Halfway up a robot's frame a shelf carries a tank with 8 kg of liquid in its drip tray, and beside it a box of electronics; 300 a year are wanted. With x running aft from the wheel axis and heights from the shelf's upper face, it fits between two front posts, whose inner faces lie at x -119, and two rear ones at x 110, with M5 threads at y ±130 in front and ±155 behind, 22 mm down. The box takes M4 screws at x -100 and -66, y ±72, and sends its cables down through two 24 mm grommets at x -86, y ±30; a bracket with a drain valve hangs on the rear edge by M4 screws at y -74 and 14, also 22 mm down, and the covers leave 350 mm of width.

A flat shelf with a flange bent down at each end does both jobs: the flanges bolt to the posts' faces, and stiffen the edges between them. It is laser cut from 3.04 mm aluminium 5052-H32 and bent twice, so no tool is needed.

The liquid's 80 N, taken at the middle of the 229 mm span, bends the 330 mm wide sheet by about 0.4 mm at 9 MPa. The flanges are 32 mm deep, which leaves 10 mm below the screws' centres.

The outline follows the posts: 330 mm wide behind, 280 in front. The holes for the M4 screws are 5.4 mm, for self-clinching nuts, so that the fitter needs no spanner underneath. Two nuts in the rear flange take the drain valve's bracket. The cable holes are 24 mm, as the grommets ask.

CAD program (FreeCAD, mm):

```python
"""Middle deck."""

import FreeCAD as App
import Part
from FreeCAD import Vector

SIDES = (-1, 1)


def grid(dx, dy, x=0, y=0):
    """The four corners of a hole pattern."""
    return [(x + i * dx / 2, y + j * dy / 2) for i in SIDES for j in SIDES]


HALF = 183  # half the width at the parting
SHEET = 3.04
POST = 20
FRONT_POST, REAR_POST = (-129, 130), (120, 155)
LOW, MID, TOP = DECK_Z = (215, 330, 603)  # upper faces
DECK_X, DECK_LIP = (FRONT_POST[0] + POST / 2, REAR_POST[0] - POST / 2), 32
DECK_SCREW_Z = (LOW - 22, MID - 22, TOP + 19)
DECK_KNEES = (-35, -35, -62)  # where each deck narrows toward the front posts
BUSHING_D, CLINCH = 24, {4: (5.4, 7.9), 5: (6.4, 8.7)}  # hole and body of the self-clinching nuts
MID_BUSHINGS = [(-86, -30), (-86, 30)]
BOX_SCREWS = grid(34, 144, -83)
SERVICE_SCREWS = [(y, DECK_SCREW_Z[1]) for y in (-74, 14)]


def rounded_block(x0, x1, z0, z1, radius):
    """A block across the full width, with its two upper long edges rounded."""
    block = Part.makeBox(x1 - x0, 2 * HALF, z1 - z0, Vector(x0, -HALF, z0))
    edges = [e for e in block.Edges
             if e.BoundBox.YLength > HALF and abs(e.CenterOfMass.z - z1) < 1e-4]
    return block.makeFillet(radius, edges)


def deck(level, table):
    """A shelf between the posts with a flange at each end. The origin lies in its upper face."""
    screw = DECK_SCREW_Z[level] - DECK_Z[level]
    narrow, wide = FRONT_POST[1] + POST / 2, REAR_POST[1] + POST / 2
    knee = DECK_KNEES[level]
    side = [(DECK_X[1] + 1, wide), (knee, wide), (knee - 25, narrow), (DECK_X[0] - 1, narrow)]

    # the usual inside radius is one thickness
    outside = rounded_block(DECK_X[0], DECK_X[1], -DECK_LIP, 0, 2 * SHEET)
    inside = rounded_block(DECK_X[0] + SHEET, DECK_X[1] - SHEET, -DECK_LIP - 1, -SHEET, SHEET)
    shelf = outside.cut(inside)

    outline = side + [(x, -y) for x, y in side[::-1]]
    points = [Vector(x, y, -2 * DECK_LIP) for x, y in outline]
    face = Part.Face(Part.makePolygon(points + points[:1]))
    shelf = shelf.common(face.extrude(Vector(0, 0, 4 * DECK_LIP)))

    drills = []
    for d, places in table.items():
        for x, y in places:
            drills.append(Part.makeCylinder(d / 2, 2 * DECK_LIP, Vector(x, y, -DECK_LIP)))
    for x, y in (FRONT_POST, REAR_POST):
        for s in SIDES:
            drills.append(Part.makeCylinder(5.5 / 2, abs(x), Vector(0, s * y, screw), Vector(x, 0, 0)))
    for y, _ in SERVICE_SCREWS:
        drills.append(Part.makeCylinder(CLINCH[4][0] / 2, REAR_POST[0], Vector(0, y, screw), Vector(1, 0, 0)))
    return shelf.cut(drills).removeSplitter()


result = deck(1, {CLINCH[4][0]: BOX_SCREWS, BUSHING_D: MID_BUSHINGS})
Part.show(result)
```
